Wanted is the hand knob, 800 a year, that sets the spring on each of a wire feeder's two pressure arms and serves as the handle for swinging the spring's bolt aside, in work gloves. Heights are from the foot of the spring's cup: the cup is 16 mm across and 22 mm high, with ticks every 2 mm from 11 to 19 mm; the spring, 11.6 mm across, 32 mm long when free and of 16 N/mm, stands in it from 3 mm up; and the M6 x 1 bolt ends at 46.5 mm under a fixed 7 mm washer. At the middle setting the spring is 26 mm long and the knob reads at the 15 mm tick; from there it must move 4 mm down and 4.5 mm up, with a stop at each end.

At 800 a year the knob can be turned from acetal rod and its flutes milled, without a mould. It is 24 mm across at its widest and 36 mm long, with ten flutes, to give a gloved hand hold.

A skirt with a 16.5 mm bore slides over the cup, and its rim reads against the ticks. At the highest setting it still covers 2.5 mm of the cup. A shoulder inside the skirt meets the cup's top after 4 mm, which limits the spring to 10 mm × 16 = 160 N.

Acetal threads would wear, so a 7 mm bore takes a brass M6 insert, 10 mm long. The spring pushes the knob up against the insert's lower end, on a ledge that sees 160/7.3 mm² = 22 MPa, so the load seats the insert and does not pull it out. Its upper end meets the bolt's washer after 4.5 mm, inside a 9 mm counterbore.

The model, in CadQuery:

```python
"""Tension knob, at its middle setting. z runs up the bolt from the axis it swings about; the cup's foot is at z = 19 (TONGUE)."""

import cadquery as cq

TONGUE = 19
CUP_H = 22
CUP_D = 16
SPRING_FIT = 26
KNOB_TRAVEL = 4
SPRING_SEAT = TONGUE + 3
KNOB_SEAT = SPRING_SEAT + SPRING_FIT
KNOB_RIM, FLUTES = KNOB_SEAT - 14, (27.6, 10, 6)  # flutes: circle, count, size
KNOB_INSERT = KNOB_SEAT + 13

rim, top, stop = KNOB_RIM, KNOB_SEAT + 22, TONGUE + CUP_H + KNOB_TRAVEL

knob = (
    cq.Workplane("XZ")
    .polyline([
        (CUP_D / 2 + 0.25, rim), (10, rim), (12, rim + 6), (11.5, top), (4.5, top), (4.5, KNOB_INSERT), (3.5, KNOB_INSERT),
        (3.5, KNOB_INSERT - 10), (3.15, KNOB_INSERT - 10), (3.15, KNOB_SEAT),
        (6.2, KNOB_SEAT), (6.2, stop), (CUP_D / 2 + 0.25, stop),
    ])
    .close()
    .revolve(360, (0, 0, 0), (0, 1, 0))
    .faces(">Z")
    .edges(cq.selectors.RadiusNthSelector(-1))
    .fillet(2.5)
)

flutes = (
    cq.Workplane("XY", origin=(0, 0, rim + 9))
    .polarArray(FLUTES[0] / 2, 0, 360, FLUTES[1])
    .circle(FLUTES[2] / 2)
    .extrude(top - rim)
)

result = knob.cut(flutes)
```
